- One of two upright plates that join a rover's cross members and carry its rear wheels. The same piece should serve left and right.
- Datum: ground under the rover's middle; y forward, z up.
- Ten cross members, 20 × 20, end on its inner face, each with an M5 thread in its middle. Low ones: z 77, y −314, −150, 50, 140. High ones: z 254, y −322.25, −170, 140, 257.75, 322.25. One more: y −322.25, z 172.
- Rear wheel bearing: a 50 mm spigot passes through at y −256, z 96, with four M6 screws at ±30 in y and ±20 in z.
- Wheel load: up to 220 N upward, 62 mm outside the plate.
- Room: floor at z 67, deck at z 264. Ahead of y 156 and below z 196 the front tyre swings, but its round outline leaves the upper rear corner free: even at full lock it stays over 20 mm clear of a 45° line from (156, 160) to (192, 196) in y and z.
- Wall-mounted units reach through: 22 mm bodies at (108, 205) and (85, 155), and a 12 mm one at (−155, 190).
- Outdoors, behind a cover. 10 a year.

All interfaces lie in one plane, so a laser-cut plate does the job without any bend. I take 5 mm 6061-T6, anodised. The wheel's moment is 220 × 0.062 = 14 N m. Across screw rows 40 mm apart that is about 340 N, shared by two M6 screws.

The plate fills the height from floor to deck. In front it stops at y 153, then climbs at 45° to z 202 and runs on above the tyre as a tapering arm to the last two high members.

Two windows of 130 mm height let the wall-mounted units through, with room for their leads. A third lies above the wheel bearing. Together they save almost 0.6 kg per plate. Ribs of 25 and 27 mm stay between them, and a 34 mm band along the top holds the upper screws.

The spigot's hole is 50.5, so the plate doesn't fight the bearing's own alignment.

CAD program (build123d, mm):

```python
"""Side plate."""

from functools import cache
from build123d import *

TYRE_D = 192
AXLE_Z = TYRE_D / 2
REAR_Y = -256
FRONT_Y = 290
SPIGOT_D = 50
BLOCK_BOLTS = (40, 60)
BOX_Z0 = 64
BOX_Z1 = 264
ARCH_Z = 196
ARCH_R = 45
BUTTON_MEMBER_Z = 172
BEAM_W = 30
BUSH_FLANGE_T = 1
CHEEK_T = 6
CHEEK_PLAY = 0.25
CHEEK_GAP = BEAM_W + 2 * (BUSH_FLANGE_T + CHEEK_PLAY)
CHEEK_Y, CHEEK_FRONT = (FRONT_Y + s * (CHEEK_GAP / 2 + CHEEK_T) for s in (-1, 1))
PLATE = 3
SIDE_T = 5
PROFILE = 20
FLOOR_TOP = BOX_Z0 + PLATE
LOW_Z, HIGH_Z = FLOOR_TOP + PROFILE / 2, BOX_Z1 - PROFILE / 2
LOW_Y, HIGH_Y = (-314, -150, 50, 140), (-CHEEK_FRONT - PROFILE / 2, -170, 140, CHEEK_Y - PROFILE / 2, CHEEK_FRONT + PROFILE / 2)
BULKHEAD_Y = LOW_Y[-1] + PROFILE / 2
FRAME_END = HIGH_Y[-1] + PROFILE / 2
SIDE_WINDOWS = [(-248, 188, 106, 84), (-100, 165, 140, 130), (62, 165, 130, 130)]  # y, z, length, height
CLEARANCE = {3: 3.4, 4: 4.5, 5: 5.5, 6: 6.6, 8: 9}
SIDES = (1, -1)


def grid(size):
    return [(sx * size[0] / 2, sy * size[1] / 2) for sx in SIDES for sy in SIDES]


def holes(d, places):
    with Locations(*places):
        Circle(d / 2, mode=Mode.SUBTRACT)


MEMBERS = [(y, LOW_Z) for y in LOW_Y] + [(y, HIGH_Z) for y in HIGH_Y] + [(HIGH_Y[0], BUTTON_MEMBER_Z)]


@cache
def make_side_plate():
    """Drawn in y and z of the robot."""
    nose, knee = BULKHEAD_Y + PLATE, ARCH_Z + 6
    with BuildPart() as plate:
        with BuildSketch() as sketch:
            Polygon((-FRAME_END, FLOOR_TOP), (nose, FLOOR_TOP), (nose, knee - ARCH_R), (nose + ARCH_R, knee), (FRAME_END, knee + 16), (FRAME_END, BOX_Z1), (-FRAME_END, BOX_Z1), align=None)
            fillet(sketch.vertices(), 3)
            for y, z, length, height in SIDE_WINDOWS:
                with Locations((y, z)):
                    RectangleRounded(length, height, 20, mode=Mode.SUBTRACT)
            holes(CLEARANCE[5], MEMBERS)
            holes(SPIGOT_D + 0.5, [(REAR_Y, AXLE_Z)])
            holes(CLEARANCE[6], [(REAR_Y + y, AXLE_Z + z) for z, y in grid(BLOCK_BOLTS)])
        extrude(amount=SIDE_T)
    return plate.part


result = make_side_plate()
```
